A robotic mower is lifted by a bar across its tail. Two brackets, 140 mm apart, hold the bar to the back wall of the plastic chassis. Heights are above the ground; distances are out from the wall.

- Bar: 20 mm across, axis 40 mm out at height 135. Each end is tapped M6 and lies close to the bracket's middle plane.
- Wall: 3.5 mm thick, with 4.5 mm holes at heights 110 and 143 that can be reached from inside. Water must not enter there.
- Two ribs on the wall, about 20.5 mm apart, stand beside the bracket. A third, 7 mm deep, ends above it at height 156.4.
- Ground: if the mower rears up on its drive wheels, a leg on each bracket, down to height 52, meets the ground at about 23° and stops it.
- Load: 320 N upward on the bar; a hand close to one side puts 200 N on one bracket.
- Outdoors, wet.
- 6,000 a year, the same piece left and right.

200 N at 40 mm from the wall makes 8 N m. Tipping about the bracket's upper edge, that pulls the lower screw with a little under 200 N, which a 4.2 mm screw in glass-filled nylon holds. At 6,000 a year I mould it in PA6-GF30.

The section is a 3.5 mm web with a 3.5 mm rim round it, 20 mm wide, with 1.8 mm ribs on both faces. It is symmetric about the web, so one mould serves both sides. The bar's end enters the pocket beside the web, and an M6 screw passes a 6.6 mm hole from the other face.

The top edge lies under the wall's third rib, which takes the lift directly. Two bosses, 20 mm long, receive the wall screws; their cores pull out through the wall face. Round each mouth a seat 1.2 mm deep squeezes a 1.5 mm rubber washer by a fifth while the bracket bears on the wall.

CAD program (FreeCAD, mm):

```python
"""Handle bracket."""

import math
import FreeCAD as App
import Part
from FreeCAD import Vector

GASKET_GAP = 1.2
WALL = 3.5
HANDLE_W = 20
GRIP = (40, 135)
HANDLE_OUTLINE = [(0, 157, 4), (55, 148, 14), (53, 52, 6), (29, 52, 6), (26, 96, 10), (0, 98, 4)]  # x, z, radius
HANDLE_SCREWS, HANDLE_BOSS = (110, 143), 20
HANDLE_SEAL_SEAT = 9.4
PILOT = {2.9: 2.3, 3.5: 2.8, 4.2: 3.3}  # cored holes for thread-forming screws

X, Y, Z = Vector(1, 0, 0), Vector(0, 1, 0), Vector(0, 0, 1)


def tan(degrees):
    return math.tan(math.radians(degrees))


def cored(d, mouth, depth):
    """A moulded blind hole along x from the point mouth, d across at half its depth."""
    lean = depth / 2 * tan(0.55)
    return Part.makeCone(d / 2 + lean, d / 2 - lean, depth, mouth, X)


def rectangle(length, width, z):
    a, b = length / 2, width / 2
    return Part.makePolygon([Vector(-a, -b, z), Vector(a, -b, z), Vector(a, b, z), Vector(-a, b, z), Vector(-a, -b, z)])


def rib(length, width, z0, z1):
    """A moulded rib along x, of that width at its tip z1."""
    lean = 2 * abs(z1 - z0) * tan(0.7)
    return Part.makeLoft([rectangle(length + lean, width + lean, z0), rectangle(length, width, z1)], True, True)


def layer(inset, y):
    """The handle's outline at y, moved inwards by inset."""
    points = [Vector(x, y, z) for x, z, radius in HANDLE_OUTLINE]
    arcs = []
    for i, corner in enumerate(points):
        radius = HANDLE_OUTLINE[i][2]
        before = (points[i - 1] - corner).normalize()
        after = (points[(i + 1) % len(points)] - corner).normalize()
        middle = (before + after).normalize()
        angle = before.getAngle(after) / 2
        centre = corner + middle * (radius / math.sin(angle))
        tangent = radius / math.tan(angle)
        # the outline runs clockwise; an inset shrinks outer corners and grows the inner one
        convex = before.cross(after).y < 0
        r = radius - inset if convex else radius + inset
        arcs.append((
            centre + (corner + before * tangent - centre) * (r / radius),
            centre - middle * r,
            centre + (corner + after * tangent - centre) * (r / radius),
        ))
    edges = []
    for i, arc in enumerate(arcs):
        edges.append(Part.Arc(*arc).toShape())
        edges.append(Part.LineSegment(arc[2], arcs[(i + 1) % len(arcs)][0]).toShape())
    return Part.Wire(edges)


half = HANDLE_W / 2
sides = [Part.makeLoft([layer(0, 0), layer(0.12, side * half)], True, True) for side in (1, -1)]
bracket = sides[0].fuse(sides[1]).removeSplitter()

ribs = []
for side in (1, -1):
    bracket = bracket.cut(Part.makeLoft([layer(WALL, side * WALL / 2), layer(WALL - 0.2, side * half)], True, True))
    for x, z, length, turn in ((27.5, 121, 51, 0), (40.5, 88, 24, 0), (41, 87.5, 68, 90)):
        place = App.Placement(Vector(x, 0, z), App.Rotation(X, 90) * App.Rotation(Z, turn))
        ribs.append(rib(length, 1.8, 0, side * (half - 1)).transformed(place.toMatrix()))

bosses, holes = [], []
for z in HANDLE_SCREWS:
    boss = Part.makeCylinder(4.2, HANDLE_BOSS, Vector(1, 0, z), X)
    tip = [e for e in boss.Edges if abs(e.CenterOfMass.x - 1 - HANDLE_BOSS) < 1e-4]
    bosses.append(boss.makeFillet(2, tip))
    mouth = Vector(1 - 1.2, 0, z)
    holes.append(cored(PILOT[4.2], mouth, HANDLE_BOSS - 3 + 1.2))
    holes.append(Part.makeCylinder(HANDLE_SEAL_SEAT / 2, GASKET_GAP - 1 + 1.2, mouth, X))
holes.append(Part.makeCylinder(3.3, HANDLE_W, Vector(GRIP[0], -half, GRIP[1]), Y))

bracket = bracket.multiFuse(ribs + bosses).removeSplitter()
for hole in holes:
    bracket = bracket.cut(hole)

result = bracket.removeSplitter()
Part.show(result)
```
